Please design the pad that keeps a varnished lute body off its lacquered stand. Each stand has two cradle arms with two pads apiece, so we need 400 a year.

Take the axis of the body's barrel-shaped tail as datum, and angles from the body's own centre line below it. The tail's radius is 110 mm and the arm's hollow is 112.8 mm. The body's rims lie at 27° to either side. The hollow runs to 30° in front and 37° behind. The arm is 21 mm wide, with its outer edge rounded by 2 mm. The tail curves up toward its sides, so over each arm the barrel's axis, and the hollow with it, is tipped 8.7°, outer end higher.

In the left arm, two strands of a cord cross the hollow near the centre line and reach 7 mm from it; they must stay free. One pad may briefly carry the full 22 N when the instrument is put down askew.

The space between tail and hollow is 2.8 mm. Felt 3 mm thick fills it with 0.2 mm of squeeze, so the pad touches both sides. It is a plain strip cut from sheet, laid round the hollow and glued.

It starts 5° from the centre line, where its inner face is 9.6 mm out. That leaves the cord 2.6 mm. It ends at 30°, which is 3° past the body's rim, so the rim's edge also lands on felt. The strip is therefore about 49 mm long, and the same piece serves in front and behind.

A width of 17 mm leaves about 2 mm at each side of the arm near the centre line. Toward 30° the strip drifts 2 mm inward, until it is flush with the arm's inner side, and it stays off the rounded edge throughout. The full 22 N on one pad is 22/(17 × 49) = 0.03 MPa, which felt bears without being crushed flat.

CAD program (FreeCAD, mm):

```python
"""Cradle felt."""

import math

import FreeCAD as App
import Part
from FreeCAD import Vector

BARREL_R = 110
FELT_GIVES = 0.2
PAD_T, PAD_W, PAD_SWEEP = 3, 17, (5, 30)  # two felts in each cradle; in the left arm a cord's two strands pass between them
CRADLE_R = BARREL_R + PAD_T - FELT_GIVES


def polar(radius, degrees):
    """A point in the YZ plane, its angle measured from straight down."""
    angle = math.radians(degrees - 90)
    return Vector(-PAD_W / 2, radius * math.cos(angle), radius * math.sin(angle))


start, end = PAD_SWEEP
middle = (start + end) / 2
inner_r = CRADLE_R - PAD_T

outline = Part.Wire([
    Part.LineSegment(polar(inner_r, start), polar(CRADLE_R, start)).toShape(),
    Part.Arc(polar(CRADLE_R, start), polar(CRADLE_R, middle), polar(CRADLE_R, end)).toShape(),
    Part.LineSegment(polar(CRADLE_R, end), polar(inner_r, end)).toShape(),
    Part.Arc(polar(inner_r, end), polar(inner_r, middle), polar(inner_r, start)).toShape(),
])

result = Part.Face(outline).extrude(Vector(PAD_W, 0, 0))
Part.show(result)
```
